- Catches magnetic concentrate under a chute on a field crawler. The operator, wearing gloves, lifts it off, empties it and hangs it back without tools.
- Contents: 0.3 kg at 2.7 kg per litre. Allow for 3.5 N.
- Datum: the middle of the chute's lip, which is 47 mm wide.
- Back: a flat apron runs down from the lip and recedes by 7 degrees.
- Guide: a dovetail on the apron, from 49 to 6 mm below the lip. It is 16 mm wide at the apron and 22 mm at its face, 4 mm out. Over its top 10 mm it narrows by 2.5 mm a side.
- Shelf: 49 mm below the lip, 36 mm wide, reaching 12 mm out from the apron's foot.
- The box moves 50 mm along the guide to come free.
- Blown sand, jolts, slopes of 20 degrees.
- Build two a year.

Gravity can hold this box: it slides down the dovetail and stands on the shelf, with no latch to fill with sand. Laser-sintered PA12 makes the tub and its undercut socket together.

The tub is 56 mm wide and 53 mm high, with walls of 1.5 mm. Its back follows the apron at 0.2 mm. Up to the notch under the chute it holds 0.126 litre, or 0.34 kg, when filled level. But the chute feeds it at the back, where dry grains heap at about 35 degrees. The heap falls 36 mm over the tub's 52 mm, which leaves 0.05 litre empty: it reaches the notch at 0.076 litre, or 0.2 kg, a third short of the 0.3 kg. Shaken level once and hung back, it still takes only 0.24 kg. The tub must be 86 mm wide: with the heap falling forward and to both sides of the chute, it then holds 0.119 litre, or 0.32 kg, on level ground, and less with the crawler's nose down. Should jolts level the heap, a full tub holds 0.54 kg, so shelf and guide must then bear 5.3 N of concentrate, not 3.5 N. The notch is 48 mm wide and its edge lies 2 mm below the lip, so grains fall in and not behind.

The socket has 0.4 mm of play, enough to slide with dust in it. Over its lowest 10 mm it flares by 2.5 mm a side. With the guide's own taper, a gloved hand can start the box 5 mm off centre. A sloping roof closes the socket above the guide's end, so that concentrate cannot run into it.

CAD program (CadQuery, mm):

```python
"""Collection box, as it hangs: z is up and its front looks toward -y. The middle of the chute's lip lies at (0, -91, -96)."""

import math
import cadquery as cq

WALL = 1.5  # printed shells
PLAY = 0.2  # between printed pieces that push together
CHUTE_W = 56
CHUTE_IN = 47
CHUTE_Y = -91
CHUTE_LIP = -96
BOX_FRONT = -146
BOX_Z = (-145, -92)
BOX_PLAY = 0.4
DOVETAIL_W = 16
DOVETAIL_FLARE = 3
DOVETAIL_H = 4
DOVETAIL_TOP = -102
ENTRY, ENTRY_L = 2.5, 10  # the dovetail's nose tapers and its socket flares by so much a side
APRON_LEAN = 7  # degrees by which apron and dovetail lean out toward the top


def prism(points, width):
    return cq.Workplane("YZ").polyline(points).close().extrude(width / 2, both=True)


def lofted(*levels):
    """Flat faces between level outlines, each given as (z, points)."""
    wires = [cq.Wire.makePolygon([cq.Vector(x, y, z) for x, y in points], close=True) for z, points in levels]
    return cq.Workplane(obj=cq.Solid.makeLoft(wires, True))


def apron(z):
    """The y of the apron's face, against which the box is started."""
    return CHUTE_Y + (CHUTE_LIP - z) * math.tan(math.radians(APRON_LEAN))


def dovetail(z, wider=0, deeper=0):
    """A level section of the guide on the apron."""
    half, depth, y = DOVETAIL_W / 2 + wider, DOVETAIL_H + deeper, apron(z)
    flank = [(half, y + 1), (half, y), (half + DOVETAIL_FLARE * depth / DOVETAIL_H, y - depth)]
    return z, flank + [(-u, v) for u, v in flank[::-1]]


(floor, top), roof, notch = BOX_Z, DOVETAIL_TOP + 1, CHUTE_LIP - 2
socket = DOVETAIL_H + BOX_PLAY + WALL

box = prism([(BOX_FRONT, top), (BOX_FRONT, floor), *[(apron(z) - PLAY, z) for z in BOX_Z]], CHUTE_W)
box = box.edges("|Z").fillet(1)
inside = (floor + WALL, top)
box = box.cut(
    prism(
        [(BOX_FRONT + WALL, z) for z in inside[::-1]] + [(apron(z) - PLAY - WALL, z) for z in inside],
        CHUTE_W - 2 * WALL,
    )
)
box = box.cut(
    cq.Workplane("XY")
    .box(CHUTE_IN + 1, 2 * socket, top - notch, centered=(True, True, False))
    .translate((0, CHUTE_Y, notch))
)
box = box.union(
    prism(
        [(apron(z) - out, z) for out, z in ((PLAY, floor), (PLAY, notch), (socket, roof + WALL), (socket, floor))],
        DOVETAIL_W + 2 * (DOVETAIL_FLARE + ENTRY + BOX_PLAY + WALL),
    )
)
box = box.cut(
    lofted(
        dovetail(floor, BOX_PLAY + ENTRY, BOX_PLAY),
        *[dovetail(z, BOX_PLAY, BOX_PLAY) for z in (floor + ENTRY_L, roof)],
    )
)

result = box
```
